From a robot's wrist to its hand runs one bracket, the same for left and right, 200 a year. The datum is the wrist's centre, with the hand pointing down. The tilt actuator's output faces backward 26 mm behind the centre: an 11 mm recess 2 deep, four M3 threads on 18 mm, and a 7 mm hollow shaft. The hand's flange lies 58 mm below the centre, with a 20 mm pilot 2.5 high, four M5 threads on 31.5 mm at 45°, and a 5 mm dowel on the same circle, at the right on one hand and at the left on the other. A 3 mm cable goes from the hollow shaft to a hole in the flange 5.4 mm ahead of the centre. The hand tilts 45° each way past fixed bearing blocks, which stand 34 to 41 mm to each side and reach 23 mm down and 23 mm back. Peak moment is 11 N m. A thin cap will cover the back.

The two faces stand square to each other, so the part is an L: a strap down the back of the wrist and a foot under it. Milled from one block of 6061, it needs no joint; it is tumbled and anodised, as hands touch it.

The foot is 9 mm thick with its top 49 mm below the centre. At 45° of tilt the blocks' lower corners come to (41 + 23) x 0.707 = 45.3 mm, so 3.7 mm remain.

The strap is 7 mm thick and 30 mm wide. A 4.6 mm slot for the cable leaves 25.4 mm, and 11 N m then gives 53 MPa. A second slot leads the cable through the foot.

Two dowel holes, left and right, let one part serve both hands. They are reamed 0.05 mm over size, so that pilot and dowel both go in, and a step at the end keeps the dowel from wandering out. The M3 heads are sunk flush. The M5 heads stand 1.5 mm out of the foot, which still leaves 2 mm to the blocks. Four M2 threads take the cap.

The part in build123d (millimetres):

```python
"""Wrist strap."""

import math
from types import SimpleNamespace as Sizes
from build123d import *

Y = Vector(0, 1, 0)
Z = Vector(0, 0, 1)
ADD = Mode.ADD
CUT = Mode.SUBTRACT
UP = (Align.CENTER, Align.CENTER, Align.MIN)
SLIP = 0.04
LEAD = 0.5
CLEAR = {2: 2.4, 2.5: 2.9, 3: 3.4, 4: 4.5, 5: 5.5, 6: 6.6, 8: 9}
SINK = {2: 4.3, 2.5: 5.2, 3: 6.2, 4: 7.6, 5: 9.2, 6: 11, 8: 14}


def pair(v):
    return -v, v


MINI = Sizes(d=44, length=46, out=28, out_pcd=18, case_pcd=37, pilot=11, bore=7)  # the wrist's and neck's actuator


def at(axis, u, v, w):
    """The point (u, v) of the plane across an axis, w along it."""
    return Vector({"x": (w, u, v), "y": (u, w, v), "z": (u, v, w)}[axis])


def outline(corners):
    """A flat face through corners (u, v), or (u, v, radius) where the corner is round."""
    ends = []
    for k, corner in enumerate(corners):
        before, here, after = (Vector(*c[:2]) for c in (corners[k - 1], corner, corners[(k + 1) % len(corners)]))
        if len(corner) == 2:
            ends.append([here])
            continue
        a, b = (before - here).normalized(), (after - here).normalized()
        half = math.radians(a.get_angle(b)) / 2
        reach = corner[2] / math.tan(half)
        ends.append([here + a * reach, here + (a + b).normalized() * corner[2] * (1 / math.sin(half) - 1), here + b * reach])
    edges = []
    for one, other in zip(ends, ends[1:] + ends[:1]):
        if len(one) == 3:
            edges.append(Edge.make_three_point_arc(*one))
        if (one[-1] - other[0]).length > 1e-6:
            edges.append(Edge.make_line(one[-1], other[0]))
    return Face(Wire(edges))


def oblong(u0, u1, v0, v1, r=0):
    return outline([(u, v, r) if r else (u, v) for u, v in ((u0, v0), (u1, v0), (u1, v1), (u0, v1))])


def disc(d, u=0, v=0):
    return Face(Wire.make_circle(d / 2, Plane((u, v, 0))))


def hull(*circles):
    """The face inside a band drawn round circles (u, v, radius), listed counter-clockwise."""
    outward = []
    for (u0, v0, r0), (u1, v1, r1) in zip(circles, circles[1:] + circles[:1]):
        outward.append(math.atan2(v1 - v0, u1 - u0) - math.acos((r0 - r1) / math.hypot(u1 - u0, v1 - v0)))
    rim = lambda c, a: Vector(c[0] + c[2] * math.cos(a), c[1] + c[2] * math.sin(a))
    edges = []
    for k, c in enumerate(circles):
        a, b = outward[k - 1], outward[k]
        edges.append(Edge.make_three_point_arc(rim(c, a), rim(c, a + (b - a) % math.tau / 2), rim(c, b)))
        edges.append(Edge.make_line(rim(c, b), rim(circles[(k + 1) % len(circles)], b)))
    return Face(Wire(edges))


def slab(face, axis, start, end, mode=ADD):
    """Extrudes a sketch along x (drawn in y, z), y (drawn in x, z) or z (drawn in x, y)."""
    plane = {"x": Plane.YZ, "y": Plane.XZ, "z": Plane.XY}[axis]
    return extrude(face.moved(Location(at(axis, 0, 0, start)) * plane.location), amount=abs(end - start), dir=at(axis, 0, 0, end - start).normalized(), mode=mode)


def turned(profile, place=Location(), mode=ADD):
    """Revolves a half section of (radius, z) corners about the z axis of a place."""
    return revolve(outline(profile).moved(place * Plane.XZ.location), Axis(place), mode=mode)


def facing(point, way):
    return Plane(Vector(point), z_dir=Vector(way)).location


def rods(points, way, d, length, mode=ADD):
    with Locations(*[facing(p, way) for p in points]):
        Cylinder(d / 2, length, align=UP, mode=mode)


def holes(points, way, d, depth):
    rods(points, way, d, depth, CUT)


def sunk(points, way, m, grip, above):
    """Holes for cap screws whose heads sit at the points: grip is what they clamp, above is the counterbore."""
    holes(points, way, CLEAR[m], grip)
    holes(points, -way, SINK[m], above)


def reamed(points, way, d, depth):
    """Holes for dowels; a drill 0.2 smaller goes 1.5 deeper, here right through the foot."""
    holes(points, way, d - 0.2, depth + 1.5)
    holes(points, way, d, depth)


def seat(point, way, d, depth):
    """A bore with a lead-in at its mouth."""
    turned([(0, 0), (d / 2 + LEAD, 0), (d / 2, LEAD), (d / 2, depth), (0, depth)], facing(point, way), CUT)


def spigot(point, way, d, length):
    """A pilot with a lead-in at its tip."""
    turned([(0, 0), (d / 2, 0), (d / 2, length - LEAD), (d / 2 - LEAD, length), (0, length)], facing(point, way))


def circle(pcd, count, w=0, first=30, axis="z", u=0, v=0):
    """The points of a bolt circle."""
    turns = [math.radians(first + k * 360 / count) for k in range(count)]
    return [at(axis, u + pcd / 2 * math.cos(a), v + pcd / 2 * math.sin(a), w) for a in turns]


def inside_corners(face):
    probes = [Vector(0.3, 0).rotate(Axis.Z, 3 + 10 * k) for k in range(36)]
    return [v for v in face.vertices() if sum(face.is_inside(Vector(v) + p) for p in probes) > 19]


def blended(r, *faces):
    """Sketches joined, with the radius that a cutter leaves in their inside corners."""
    face = Sketch() + [f if f.normal_at().Z > 0 else -f for f in faces]
    return face.face().fillet_2d(r, inside_corners(face.face()))


DOWEL_PLAY = 0.05


def mini_output_holes(w, axis="z", u=0, v=0):
    return circle(MINI.out_pcd, 4, w, 45, axis, u, v)


WRIST = Sizes(ring=(43, 52), d=83, web=(18, 23), seat=20.5, back=-20, bars=(24, 28), cheek=(34, 41), cross=24, barrel=58, out=-26, journal=12, hub=14)
STRAP = Sizes(thick=7, r=23, stem=15, foot=(-58, -49), grip=5.5, screws=[(x, -8) for x in pair(17.5)] + [(x, -44) for x in pair(10.5)])
HAND_FLANGE = Sizes(pcd=31.5, pilot=20, dowel=5)


def strap_outline():
    return blended(10, disc(2 * STRAP.r), oblong(*pair(STRAP.stem), STRAP.foot[0], 0))


def flange_holes(z):
    return circle(HAND_FLANGE.pcd, 4, z, 45)


def strap_screws(y):
    return [Vector(x, y, z) for x, z in STRAP.screws]


SERVO = Sizes(r=5.5, long=39.5, hub=7, stud=4.7, pins=(10, 37), pin_y=-3.5)
KNUCKLE_Y = -5
PALM = Sizes(top=-58, wall=-70, back=-16, floor=KNUCKLE_Y - SERVO.r, rim=8, relief=(-139.5, -145.5), posts=20.65, cable=5.4, end=-133)

s, outer = STRAP, WRIST.out - STRAP.thick
with BuildPart() as part:
    slab(strap_outline(), "y", outer, WRIST.out)
    slab(outline([(-s.stem, outer), (s.stem, outer), (s.stem, WRIST.out + 2, 4.2), (s.r, -16, 6), (s.r, 19, 12), (-s.r, 19, 12), (-s.r, -16, 6), (-s.stem, WRIST.out + 2, 4.2)]), "z", *s.foot)
    spigot(Y * WRIST.out, Y, MINI.pilot - SLIP, 1.5)
    sunk(mini_output_holes(WRIST.out - 4, "y"), Y, 3, 4, 3)
    holes([Y * outer], Y, MINI.bore, 9)
    slab(hull((0, 0, 2.3), (0, -40, 2.3)), "y", outer, WRIST.out + 2, CUT)
    slab(hull((0, PALM.cable, 3.3), (0, -16, 3.3)), "z", *s.foot, CUT)
    seat(Z * s.foot[0], Z, HAND_FLANGE.pilot, 3)
    sunk(flange_holes(s.foot[0] + s.grip), -Z, 5, s.grip, 5)
    reamed(circle(HAND_FLANGE.pcd, 2, s.foot[0], 0), Z, HAND_FLANGE.dowel + DOWEL_PLAY, s.foot[1] - s.foot[0] - 1.5)  # one for each hand; the step keeps the dowel in
    holes(strap_screws(outer), Y, 2, s.thick)

result = part.part
```
